Job: the roof of a racing quadcopter's body, and the seat for its battery. Datum: frame centre, nose to +Y, in mm.

It rests on eight posts, 5 across with M3 threads, at x ±16.5 and y 87.5, 34.5, −37 and −91. Two camera walls, 1.5 thick, come up at x ±17 with tabs 6 long centred at y 44.7 and 75.3. Their shoulders stand 0.1 higher than the posts. It must press down on them and hold them fore and aft.

The battery, 100 x 35, is strapped on over the centre and presses with 20 N in a hard climb. Behind it we need an SMA aerial socket (6.5 hole) and places to tie cables. Propeller discs reach in to x ±25.5 at y ±80.9.

The limit is 14 g. Our shop can't cut carbon or glass fibre. Plan for 3,000 a year.

The weight limit settles the material: in aluminium this plate would weigh over 23 g, in phenolic laminate 12 g. It is routed from 1.5 mm sheet.

All eight posts get a screw hole. The longest span is then 71.5 mm, and the battery bridges it.

On the bare plate the battery would have no safe seat: the button heads of the four middle post screws stand 1.65 mm high and reach in to x ±13.65, under the battery's 35 mm width, and could pierce a lithium pack in a crash. So the battery sits on a strip of firm closed-cell foam, 100 x 26 and 4 mm thick, glued on between the heads, and its top stands 2.35 mm above them. At 0.1 g/cm³ it adds 1 g, which keeps the total near 13 g.

The foam spreads the 20 N over its 100 mm, and bears on the plate's X brace, not on the side rails. If the brace's waist, 7.1 mm wide, carried the span alone, it would see 0.2 × 71.5² / 8 × 0.75 / 2.0 = 48 MPa.

Windows leave an X brace under the battery and side rails 6.7 mm wide. The plate is 42 mm wide, 4.5 mm clear of the propellers, and swells slightly at the middle posts. Slots 1.55 mm wide take the walls' tabs, and their round ends stop fore-and-aft play.

The tail narrows and runs to y −120.7. Behind the battery are the 6.5 mm socket hole at y −81.5, a 10 mm hole behind it, and 3.2 mm holes for ties.

CAD program (CadQuery, mm):

```python
"""Top plate."""

import math
import cadquery as cq

PLATE_T = 1.5
M3_CLEAR = 3.2
POST_X = 16.5
POST_ROWS = NOSE_ROW, FRONT_ROW, REAR_ROW, TAIL_ROW = 87.5, 34.5, -37, -91
BODY_HALF_W = 21
NOSE_WINDOW = [(0, 63.4, 2.8), (8.4, 81.7, 3.5), (0, 85, 12)]
CHEEK_WINDOW = [(3.3, 59.5, 9), (8.2, 49.5, 2), (13.8, 52, 1.5), (13.8, 65.7, 1.5), (8, 69.2, 2)]
BAY_WINDOW = [(9.9, 36, 1.8), (4.5, 48, 1.8)]
TOP_NOSE = [(0, 89.6, 30), (12.6, 86.2, 2.8), (13.4, 95, 3.7), (BODY_HALF_W, 95, 4)]
TOP_EAR = [(BODY_HALF_W, 4.6, 3), (24, 0, 5.5), (BODY_HALF_W, -4.6, 3)]  # about each middle post
TOP_TAIL = [(BODY_HALF_W, -94.5, 20), (13.8, -109, 30), (5.3, -116.3, 3), (3.2, -120.7, 4.2)]
TOP_BRACE_Y = -1.5
TOP_BRACE_FRONT = [(0, 5.8, 3), (11.8, 32.3, 2)]
TOP_BRACE_REAR = [(0, -5.8, 3), (11.3, -30.6, 2)]
TOP_BRACE_SIDE = [(2.9, 0, 6), (14.3, -23.5, 1.8), (14.3, 23.5, 1.8)]
SHIELD_WINDOW = [(0, -55, 3), (7.6, -43, 20), (8.8, -34.8, 3)]
TAIL_BRACE_Y = -60.7
TAIL_BRACE_SIDE = [(3.8, 0, 6), (14, -22, 1.6), (14, 22, 1.6)]
TIE_HOLES = [(0, -66.5), (0, -116)]
SMA_HOLE_D, SMA_HOLE_Y = 6.5, -81.5  # SMA bulkhead socket of the video aerial
AERIAL_HOLE_D, AERIAL_HOLE_Y = 10, -101
OVAL_L, OVAL_W, OVAL_END_R = 7.2, 3.6, 1.2
OVALS = [(5.6, -75.3, -30), (0, -90.4, 90), (6.4, -107.4, 25)]  # x, y, angle
TAB_L = 6
TAB_PLAY = 0.05  # in all, across a slot
SLOT_W = PLATE_T + TAB_PLAY
SLOT_L = TAB_L - math.sqrt(SLOT_W ** 2 - PLATE_T ** 2) + SLOT_W  # its round ends bear on the tab's corners, and leave no play fore and aft
TAB_ROWS = (44.7, 75.3)
SIDE_X = 17


def rounded(corners):
    """The face within corners (x, y, radius)."""
    points = [(x, y) for x, y, _ in corners]
    face = cq.Sketch().polygon(points + points[:1])
    for x, y, radius in corners:
        face = face.reset().vertices(cq.selectors.NearestToPointSelector((x, y, 0))).fillet(radius)
    return face.reset()


def both_sides(half):
    """Corners of the right half, continued round the left."""
    return half + [(-x, y, r) for x, y, r in half[::-1] if x]


def left_and_right(corners):
    return [rounded(corners), rounded([(-x, y, r) for x, y, r in corners])]


def prism(*faces):
    return cq.Workplane("XY").placeSketch(*faces).extrude(PLATE_T)


def oval():
    """An oval of four tangent arcs."""
    a, b, r = OVAL_L / 2, OVAL_W / 2, OVAL_END_R
    flank_r = (a * a + b * b - 2 * a * r) / (2 * (b - r))
    x, y, _ = (cq.Vector(a - r, 0) + cq.Vector(a - r, flank_r - b).normalized() * r).toTuple()
    return (
        cq.Workplane("XY")
        .moveTo(x, -y)
        .threePointArc((a, 0), (x, y))
        .threePointArc((0, b), (-x, y))
        .threePointArc((-a, 0), (-x, -y))
        .threePointArc((0, -b), (x, -y))
        .close()
        .extrude(PLATE_T)
    )


def camera_bay_cutouts():
    """Four windows, and the slots for the camera walls' tabs."""
    return (
        prism(rounded(both_sides(NOSE_WINDOW)), rounded(both_sides(BAY_WINDOW)), *left_and_right(CHEEK_WINDOW))
        .pushPoints([(x, y) for x in (-SIDE_X, SIDE_X) for y in TAB_ROWS])
        .slot2D(SLOT_L, SLOT_W, 90)
        .extrude(PLATE_T)
    )


POSTS = [(x, y) for y in POST_ROWS for x in (-POST_X, POST_X)]

ears = [(x, row + y, r) for row in (FRONT_ROW, REAR_ROW) for x, y, r in TOP_EAR]
top_brace = prism(
    rounded(both_sides(TOP_BRACE_FRONT)), rounded(both_sides(TOP_BRACE_REAR)), *left_and_right(TOP_BRACE_SIDE)
)
plate = (
    prism(rounded(both_sides(TOP_NOSE + ears + TOP_TAIL)))
    .cut(camera_bay_cutouts())
    .cut(top_brace.translate((0, TOP_BRACE_Y, 0)))
    .cut(prism(rounded(both_sides(SHIELD_WINDOW))))
    .cut(prism(*left_and_right(TAIL_BRACE_SIDE)).translate((0, TAIL_BRACE_Y, 0)))
)
for x, y, angle in OVALS:
    for s in (1, -1) if x else (1,):
        plate = plate.cut(oval().rotate((0, 0, 0), (0, 0, 1), s * angle).translate((s * x, y, 0)))
plate = (
    plate
    .pushPoints(POSTS + TIE_HOLES).circle(M3_CLEAR / 2).cutThruAll()
    .pushPoints([(0, SMA_HOLE_Y)]).circle(SMA_HOLE_D / 2).cutThruAll()
    .pushPoints([(0, AERIAL_HOLE_Y)]).circle(AERIAL_HOLE_D / 2).cutThruAll()
)

# The battery's foam strip, 100 x 26 x 4, is glued on top, between the heads of the middle posts' screws
result = plate
```
